A robot's face must come out of its ball-shaped head as one unit: display, camera and dark window. Depths count back from the window's outer face, positions from its centre, y up. The window is 91.4 mm across and 2 mm thick, on 0.5 mm tape, and goes through a 92 mm opening; its 3 mm camera hole at y = 41.5 must stay over the lens. A notch in the window's foot, 4.4 mm wide and 1.7 mm deep, is there to clock it by. The display is 74 mm across, from 3 to 8 mm deep, with M2.5 feet on a 42 mm square ending at 12 mm and plugs in its back. The camera is 7 x 7 mm, seated 8 mm deep, with a 6 x 3.6 mm plug behind. M3 screws come from the head's back at radius 32, at 90°, 200° and 340°, through seats 24.5 mm deep. Wiping pushes with about 5 N. Make 20 a year.

I make it a cup with a flange. The cup's 74.6 mm bore takes the display, whose feet stand on a 2.5 mm floor and are screwed from behind. A 30 x 44 mm opening in that floor passes the plugs. The flange, 4 mm thick and as wide as the window, gives the tape its seat and still clears the 92 mm opening.

The camera sits in a notch at the top of the flange, with a small block behind it and a hole for its plug. A round window could turn and cover the lens, so a key, 4 mm wide, stands up at the foot of the flange to clock it.

Three 8 mm posts reach back 10 mm to the head's seats and hold brass inserts, because the face comes off for service. No screw shows in front. PA12 powder printing forms the posts, notch and key together, without a mould.

The model, in CadQuery:

```python
"""Display carrier. A cup behind the window: the display lies in it, the camera in a notch of its flange. It comes out of the head with all three."""

import math

import cadquery as cq

M2_5_CLEAR = 2.9
INSERT_D, INSERT_L = 4, 6  # M3 heat-set insert
CONNECTORS = {  # length, width, height; the camera's is "fine"
    "battery": (11.6, 11.6, 14), "power": (7.9, 8.5, 10.9), "path": (15.8, 8.5, 10.9),  # Mini-Fit 2 x 2, JST VH 2 and 4
    "stop": (9.7, 5.8, 9.9), "fine": (6, 3.6, 4.3), "cliff": (9.9, 4.5, 6),  # Micro-Fit 2, JST SH 4, JST PH 4
    "pair": (7.4, 5.8, 7), "status": (9.9, 5.8, 7), "sensor": (12.4, 5.8, 7), "motor": (17.4, 5.8, 7), "charger": (19.9, 5.8, 7)}  # JST XH 2, 3, 4, 6, 7
FACE_D = 92
WINDOW_D = FACE_D - 0.6
WINDOW_T = 2
CAMERA_Y = 41.5
TAPE_T = 0.5
WINDOW_KEY = (4, 1.5)  # black in black, at the window's foot
CARRIER_FRONT = -WINDOW_T - TAPE_T
CARRIER_FLANGE, CARRIER_FLOOR, CARRIER_FLOOR_T, CARRIER_WALL = 4, -12, 2.5, 2
CARRIER_SCREW_R, CARRIER_SCREW_ANGLES, CARRIER_POST_D, CARRIER_SEAT = 32, (90, 200, 340), 8, -24.5
DISPLAY_D = 74
DISPLAY_BOLTS = 42
CAMERA_SIDE, CAMERA_SEAT = 7, -8
CARRIER_SCREWS = [(CARRIER_SCREW_R * math.cos(math.radians(a)), CARRIER_SCREW_R * math.sin(math.radians(a)))
                  for a in CARRIER_SCREW_ANGLES]


bore, flange_back, back = DISPLAY_D / 2 + 0.3, CARRIER_FRONT - CARRIER_FLANGE, CARRIER_FLOOR - CARRIER_FLOOR_T
carrier = (
    cq.Workplane("XZ")
    .polyline([(0, back), (bore + CARRIER_WALL - 1, back), (bore + CARRIER_WALL, back + 1), (bore + CARRIER_WALL, flange_back),
               (WINDOW_D / 2 - 0.5, flange_back), (WINDOW_D / 2, flange_back + 0.5), (WINDOW_D / 2, CARRIER_FRONT),
               (bore + 0.5, CARRIER_FRONT), (bore, CARRIER_FRONT - 0.5), (bore, CARRIER_FLOOR), (0, CARRIER_FLOOR)])
    .close()
    .revolve(360, (0, 0, 0), (0, 1, 0))
)

camera_block = cq.Workplane("XY", origin=(0, CAMERA_Y, flange_back)).rect(CAMERA_SIDE + 4, CAMERA_SIDE).extrude(-4)
camera_seat = cq.Workplane("XY", origin=(0, CAMERA_Y, CAMERA_SEAT))
notch = camera_seat.rect(CAMERA_SIDE + 0.4, CAMERA_SIDE + 4).extrude(10)
socket = camera_seat.rect(*(side + 0.6 for side in CONNECTORS["fine"][:2])).extrude(-4)  # for its socket
carrier = carrier.union(camera_block).cut(notch).cut(socket)

floor = cq.Workplane("XY", origin=(0, 0, CARRIER_FLOOR))
opening = floor.rect(30, 44).extrude(-CARRIER_FLOOR_T).edges("|Z").fillet(5)  # the plugs pass here
bolts = floor.rarray(DISPLAY_BOLTS, DISPLAY_BOLTS, 2, 2).circle(M2_5_CLEAR / 2 + 0.05).extrude(-CARRIER_FLOOR_T)
carrier = carrier.cut(opening).cut(bolts)

screws = cq.Workplane("XY", origin=(0, 0, CARRIER_SEAT)).pushPoints(CARRIER_SCREWS)
carrier = (
    carrier
    .union(screws.circle(CARRIER_POST_D / 2).extrude(back - CARRIER_SEAT))
    .cut(screws.circle(INSERT_D / 2).extrude(INSERT_L + 2))
)

# clocks the window, so that its hole lies over the lens
window_key = (
    cq.Workplane("XY", origin=(0, -WINDOW_D / 2, CARRIER_FRONT))
    .rect(WINDOW_KEY[0], 2 * WINDOW_KEY[1])
    .extrude(-CARRIER_FRONT)
    .edges("|Z")
    .fillet(0.8)
    .intersect(cq.Workplane("XY", origin=(0, 0, CARRIER_FRONT)).circle(WINDOW_D / 2).extrude(-CARRIER_FRONT))
)

result = carrier.union(window_key)
```
